A tower's side cover moves up and down above a fixed plinth. When lowered it stops short, so that no finger is crushed, but the open gap invites dirt and hands. Close it softly.

Heights are above the floor.

- The plinth's top is at 190 mm, the lowered cover's edge at 223 mm. The cover may overrun 8 mm further down.
- Cover and plinth are in line, both 3 mm thick. Their inner faces are 10 mm from a fixed casing, whose screw heads stand 3.3 mm proud.
- The cover's inside is flat, and 824 mm long between its bent ends.
- The part travels with the cover, 500 mm up and down, and must yield to a finger.
- It should be easy to see.
- Two per vehicle, 40 a year.

A finger must be able to push it aside, so the lip is a 3 mm strip of NBR rubber, cut from sheet and coloured yellow. It is bonded to the inside of the cover.

Placed there, it hangs above the space behind the plinth. When the cover overruns by 8 mm, the lip should slide down past the plinth instead of being squashed on top of it. It has no play for that: its outer face is flush with the plinth's inner face, so with a square edge, a cover that sits 1 mm too far out would set the lip down on the plinth. Its lower outer edge therefore has a bevel 2 mm wide and 4 mm high, which guides it inside as long as the cover sits less than 2 mm too far out. Toward the casing 7 mm remains, and 3.7 mm over the screw heads.

The strip is 60 mm high: 30 mm for the glue and 30 mm hanging. That brings its lower edge to 193 mm and reduces the 33 mm gap to 3 mm in height, or 3.6 mm measured aslant to the bevelled edge. Its length of 818 mm leaves 3 mm at each end, clear of the cover's bends.

CAD program (OpenSCAD, mm):

```openscad
// Finger lip.

$fn = 96;

SHEET = 3;
FINGER = 25;  // least gap that crushes no finger, ISO 13854
RUN_OUT = 8;
TOWER_D = 830;
PLINTH_TOP = 190;
SHELL_Z = PLINTH_TOP + FINGER + RUN_OUT;  // a soft lip closes the gap
BEVEL = [2, 4];  // width and height; it guides the lip inside the plinth

low = PLINTH_TOP + 3;
high = SHELL_Z + 30;

// the outer face, which is glued to the cover, is at y = 0
module profile() {
    polygon([
        [BEVEL[0], low],
        [SHEET, low],
        [SHEET, high],
        [0, high],
        [0, low + BEVEL[1]]
    ]);
}

rotate([90, 0, 90])
    linear_extrude(height = TOWER_D - 2 * 6, center = true)
        profile();
```
